Each drill unit is mounted on a plate that slides along a horizontal beam and is clamped there.

Datum: spindle axis (x 0) and the middle of the sliding key (z 0), in mm.
- Behind the plate the beam covers z -76.2 to 76.2; nothing may stand out there except the key.
- The key is a 9.5 square bar, 152.4 long, half sunk in the back; M4 x 12 screws from the front at x ±70.
- Drill unit in front: M8 x 16 cap screws from behind at x ±19, z 114.5 and -63.3; 6 mm dowels at x 0 and the same heights. The dowels' distance varies slightly from unit to unit.
- Clamps: M8 screws from the front at x -62 and 69, z ±87.
- A feed stop in front: M8 screws from behind at x 49, z -150 and -167.
- Thrust: 1,990 N upwards, 44.45 ahead of the front face.
- Neighbouring plates can be 168.3 apart, centre to centre.
- 60 a year.

Bright S235 flat bar, 152.4 x 12.7 mm, gives two good faces without machining. The width leaves 16 mm to the next plate. The 305 mm length just takes in the top unit screws and the lowest feed-stop screw.

The thickness follows from the lower unit screws, which lie against the beam. Their 8 mm heads sit in 8.7 mm counterbores, and 4 mm of steel remains under them.

One reamed dowel hole, the lower, places the unit. The upper dowel stands in an upright slot, so it squares the unit but lets the dowels' distance vary. Two round holes would jam.

The thrust leaves by the key, sunk 4.75 mm: 1,990 / (152.4 x 4.75) = 2.7 MPa on its flank. The clamp holes are drilled first and hold the plate down while keyway, dowel hole and slot are milled in one set-up, which keeps the unit square to the beam. The faces are oiled, not painted, so that they slide.

The part in build123d (millimetres):

```python
"""Carriage. Its front, y = 0, carries the drill unit: the lower dowel places that, and the upper one squares it. The key in its back runs in the beam. z = 0 lies 143 above the middle of the key."""

import math
from typing import NamedTuple
from build123d import *

PY = (0, 1, 0)
NY = (0, -1, 0)
PITCH = {3: 0.5, 4: 0.7, 5: 0.8, 6: 1.0, 8: 1.25, 10: 1.5, 12: 1.75, 9.73: 0.907}
TAP_DRILL = {3: 2.5, 4: 3.3, 5: 4.2, 6: 5.0, 8: 6.8, 10: 8.5, 12: 10.2, 9.73: 8.8}
CLEAR = {3: 3.4, 4: 4.5, 5: 5.5, 6: 6.6, 8: 9.0, 10: 11.0, 12: 13.5}
DRILL_POINT = 140
BENCH_H = 867  # height above the floor
BEAM_Z = BENCH_H + 403
KEY_SQ = 9.5
CARRIAGE_T = 12.7
HEAD_Z = BEAM_Z + 143
KEY_Z = BEAM_Z - HEAD_Z
CARRIAGE_W, CARRIAGE_H, CARRIAGE_TOP, KEY_SCREW_X = 152.4, 305, -18, 70
CLAMP_XS = (-62, 69)
CLAMP_Z = 87
MOUNT_X, MOUNT_Z, MOUNT_SPAN = 19, -28.5, 177.8
MOUNT_SUNK, DOWEL_D, DOWEL_SLOT = 8.7, 6, 3  # the upper dowel has this much room along the unit, for the cylinder's length
FEED_STOP_X = 49
FEED_STOP_PITCH = 17
FEED_SCREW_Z = -293


class Holes(NamedTuple):
    """Like holes, drilled from the points `at` in the direction `along`. kind: drill, tap, ream, flat (a counterbore) or sink (90 degrees)."""

    kind: str
    d: float
    depth: float
    along: tuple
    at: list
    through: bool = False

    @property
    def pilot(self):
        """Diameter and full depth of the drilled hole."""
        if self.kind == "tap":
            return TAP_DRILL[self.d], self.depth + (0 if self.through else 2 * PITCH[self.d])
        if self.kind == "ream":
            return round(self.d - 0.2, 1), self.depth + (0 if self.through else 1)
        return self.d, self.depth


def revolved(outline):
    """The solid that an outline of (diameter, z) sweeps about z."""
    return Solid.revolve(Face(Wire.make_polygon([(d / 2, 0, z) for d, z in outline])), 360, Axis.Z)


def hole_outline(h):
    if h.kind == "sink":
        return [(0, 0), (h.d, 0), (0, h.d / 2)]
    pilot, deep = h.pilot
    mouth = [(0, 0), (h.d + 0.6, 0), (h.d, 0.3)] if h.kind in ("tap", "ream") else [(0, 0), (h.d, 0)]
    if h.through or h.kind == "flat":
        return [*mouth, (h.d, h.depth), (0, h.depth)]
    step = [(pilot, h.depth), (pilot, deep)] if pilot != h.d else []
    return [*mouth, (h.d, h.depth), *step, (0, deep + pilot / 2 / math.tan(math.radians(DRILL_POINT / 2)))]


def facing(at, along):
    """A place at `at` whose z points along `along`."""
    return Plane(origin=at, z_dir=along).location


def drill(*sets):
    for h in sets:
        with Locations(*[facing(p, h.along) for p in h.at]):
            add(revolved(hole_outline(h)), mode=Mode.SUBTRACT)


def block(x0, x1, y0, y1, z0, z1, mode=Mode.ADD):
    with Locations((x0, y0, z0)):
        Box(x1 - x0, y1 - y0, z1 - z0, align=Align.MIN, mode=mode)


MOUNTS = [(x, z) for z in (MOUNT_Z, MOUNT_Z - MOUNT_SPAN) for x in (-MOUNT_X, MOUNT_X)]
DOWELS = [(0, z) for z in (MOUNT_Z, MOUNT_Z - MOUNT_SPAN)]
CLAMP_BOLTS = [(x, KEY_Z + z) for z in (CLAMP_Z, -CLAMP_Z) for x in CLAMP_XS]
FEED_SCREWS = [(FEED_STOP_X, FEED_SCREW_Z - k * FEED_STOP_PITCH) for k in (0, 1)]
KEY_SCREWS = [(x, KEY_Z) for x in (-KEY_SCREW_X, KEY_SCREW_X)]
KEY_SUNK, KEY_SCREW_SUNK = KEY_SQ / 2, 4.4
CLAMP_BOLT_HOLES = Holes("drill", CLEAR[8], CARRIAGE_T, NY, [(x, CARRIAGE_T, z) for x, z in CLAMP_BOLTS], True)
CARRIAGE_HOLES = [
    Holes("drill", CLEAR[8], CARRIAGE_T, NY, [(x, CARRIAGE_T, z) for x, z in MOUNTS + FEED_SCREWS], True),
    Holes("flat", 15, MOUNT_SUNK, NY, [(x, CARRIAGE_T, z) for x, z in MOUNTS]),
    Holes("ream", DOWEL_D, CARRIAGE_T, NY, [(x, CARRIAGE_T, z) for x, z in DOWELS[1:]], True),
    Holes("drill", CLEAR[4], CARRIAGE_T - KEY_SUNK, PY, [(x, 0, z) for x, z in KEY_SCREWS], True),
    Holes("flat", 8, KEY_SCREW_SUNK, PY, [(x, 0, z) for x, z in KEY_SCREWS]),
]


def dowel_slot():
    with BuildSketch(Plane.XZ, mode=Mode.PRIVATE) as slot:
        with Locations(DOWELS[0]):
            SlotCenterToCenter(DOWEL_SLOT, DOWEL_D + 0.03, rotation=90)
    return slot.sketch


with BuildPart() as carriage:
    block(-CARRIAGE_W / 2, CARRIAGE_W / 2, 0, CARRIAGE_T, CARRIAGE_TOP - CARRIAGE_H, CARRIAGE_TOP)
    block(-CARRIAGE_W / 2, CARRIAGE_W / 2, CARRIAGE_T - KEY_SUNK, CARRIAGE_T, KEY_Z - KEY_SQ / 2, KEY_Z + KEY_SQ / 2, Mode.SUBTRACT)
    extrude(dowel_slot(), amount=CARRIAGE_T, dir=PY, mode=Mode.SUBTRACT)
    drill(CLAMP_BOLT_HOLES, *CARRIAGE_HOLES)

result = carriage.part
```
